- Ties the tops of two end posts in a belt-tensioning frame, keeps falling dirt off the screw below it, and holds down a sliding bearing housing.
- Datum: top of the frame, which nothing may exceed.
- Posts: U-shaped, open toward each other; webs 770 mm apart inside, cheeks 75.5 mm apart, with the bends set to each lot of this part's stock; inside corner radius 4 mm.
- Screw: M16, lengthwise on the centre line, 22 mm below the datum.
- Housing head: 160 mm long, its top 6 mm below the datum; its widest part is 56 mm, with bevelled upper corners, and reaches 37 mm below the datum.
- The head pushes upward with up to 3.0 kN, anywhere along the travel.
- Outdoors; 2,000 needed yearly.

One open section can be the tie, the cover and the upper guide together. Rolled channel 75 × 40 × 5 × 7 mm, open side down, fits between the cheeks with 0.25 mm a side, which the welds bridge. Its 5 mm back leaves 1 mm above the housing's head. The flanges reach 40 mm down, past the screw and the head's widest part.

Treated as simply supported, it sees 3.0 kN × 770 / 4 / 4,470 mm³ = 129 N/mm². S235 yields at 235, and it welds readily to the posts.

It is sawn to 770 mm, so each end meets a post's web. A square corner would foul the post's 4 mm inside radius, so the four corners are bevelled by 4 mm. A 2.5 mm bevel would be too little: it would still run 0.2 mm into the bend where it meets the web. The welds bridge about 1.3 mm at each bend. The sawn edges are broken by 0.5 mm. There are no holes, so nothing drips onto the screw.

The model, in CadQuery:

```python
"""Top channel. Its corners are bevelled to nest in the posts' bends."""

from math import radians, tan
import cadquery as cq

CHANNEL_W, CHANNEL_H, CHANNEL_T, FLANGE_T = 75, 40, 5, 7  # rolled channel to JIS G 3192
FLANGE_SLOPE, CHANNEL_ROOT, CHANNEL_TOE = 5, 8, 4
EDGE_BREAK = 0.5  # on the sawn ends
POST_X = 390
POST_T = 5
COVER_L, COVER_BEVEL = 2 * (POST_X - POST_T), 4  # bevels that clear the posts' bends, under the welds


def channel(length):
    """Its back is up, at 0."""
    inside, lean = CHANNEL_W / 2 - FLANGE_T, (CHANNEL_H - CHANNEL_T) / 2 * tan(radians(FLANGE_SLOPE))
    root, toe = (inside - lean, -CHANNEL_T), (inside + lean, -CHANNEL_H)
    half = (
        cq.Workplane("YZ")
        .polyline([(0, 0), (0, -CHANNEL_T), root, toe, (CHANNEL_W / 2, -CHANNEL_H), (CHANNEL_W / 2, 0)])
        .close()
        .extrude(length / 2, both=True)
    )
    for corner, radius in ((root, CHANNEL_ROOT), (toe, CHANNEL_TOE)):
        half = half.edges(cq.selectors.NearestToPointSelector((0, *corner))).fillet(radius)
    bar = half.mirror("XZ", union=True)
    return bar.faces("<X or >X").edges().chamfer(EDGE_BREAK)


plan = (
    cq.Workplane("XY")
    .rect(COVER_L, CHANNEL_W)
    .extrude(-CHANNEL_H)
    .edges("|Z")
    .chamfer(COVER_BEVEL)
)
cover = channel(COVER_L).intersect(plan)

result = cover
```
